- Closes the tail of a battery capsule on an underwater vehicle, and takes the pull when someone lifts it by the tail.
- Datum: the tube's end face, on the axis; aft is positive.
- Tube: 116 mm outside. Inside it has a 112.2 mm seal bore from -1.5 to -11 mm, then an M111 x 1 thread to -17.5 mm. Two O-rings of 2 mm cord are to seal there.
- Cell pack: ends at -21.5 mm.
- Eye stud: M4, 6 mm long, on the axis at the tail end.
- Loads: 1 MPa outside; 120 N aft on the stud.
- Salt water, knocks on deck.
- Quantity: 3,000 yearly.

A flat end would have to be thick; a dome carries the water as compression. The crown has a 68 mm radius and about 2.8 mm of wall, so it sees 1.0 x 68/(2 x 2.8) = 12 MPa. A tighter curve leads down to the rim, and the whole rises 37.4 mm.

The spigot has two grooves with a 109 mm root, which squeeze the 2 mm cord by about a fifth in the tube's bore. The M111 thread sits behind them, on the dry side. A shoulder stops on the tube's end face, so pressure goes into that face and not into the thread.

The eye stud needs more depth than the crown has. A boss inside makes the metal 11.4 mm thick, and the blind M4 hole leaves about 2 mm closed, so no seal is needed there.

The piece is a 6061 forging with its inside to size. Only the outside and the joint are turned, then it is hard anodised.

The model, in CadQuery:

```python
"""Capsule dome."""

import cadquery as cq

PITCH = 0.7  # ISO 261 coarse
HULL_R = 58
SPIGOT_R = 56.02
SEAL_ROOT_R = 54.5
SEAL_GROOVE = 2.65
HULL_THREAD = 111  # M111x1, behind the two seals
END_SEALS = (-3, -6.8)
END_GROOVES = [*((SEAL_ROOT_R, 56.2, z, SEAL_GROOVE) for z in END_SEALS), (54.7, 56.2, -10.6, 2)]
DOME_TIP, STUD_THREAD, STUD_THREAD_DEPTH = 37.4, 4, 7.1


def groove(inner, outer, middle, width):
    return (
        cq.Workplane("XZ")
        .moveTo((inner + outer) / 2, middle)
        .rect(outer - inner, width)
        .revolve(360, (0, 0), (0, 1))
    )


def tapped_hole(d, depth):
    """A blind thread down from z = 0, with the run-out and point of its drill."""
    core, end = (d - PITCH) / 2, depth + 1.6 * PITCH
    return (
        cq.Workplane("XZ")
        .polyline([(0, -end - 0.6 * core), (core, -end), (core, -depth), (d / 2, -depth), (d / 2, 0), (0, 0)])
        .close()
        .revolve(360, (0, 0), (0, 1))
    )


dome = (
    cq.Workplane("XZ")
    # spigot
    .moveTo(54.8, -16.5)
    .lineTo(HULL_THREAD / 2, -15.8)
    .lineTo(HULL_THREAD / 2, -9.6)
    .lineTo(SPIGOT_R, -9)
    .lineTo(SPIGOT_R, 0)
    .lineTo(HULL_R, 0)
    # outside
    .lineTo(HULL_R, 1.2)
    .lineTo(57.7, 1.5)
    .lineTo(55.2, 1.5)
    .radiusArc((39, 25.2), -38)
    .radiusArc((4.5, DOME_TIP), -68)
    .lineTo(0, DOME_TIP)
    # inside, from the stud boss back to the rim
    .lineTo(0, 26)
    .lineTo(5.5, 26)
    .lineTo(8, 34.2)
    .radiusArc((37.3, 23), 65)
    .radiusArc((51.1, 4.5), 34)
    .lineTo(52.3, -16.5)
    .close()
    .revolve(360, (0, 0), (0, 1))
)

for sizes in END_GROOVES:
    dome = dome.cut(groove(*sizes))

dome = dome.cut(tapped_hole(STUD_THREAD, STUD_THREAD_DEPTH).translate((0, 0, DOME_TIP)))

result = dome
```
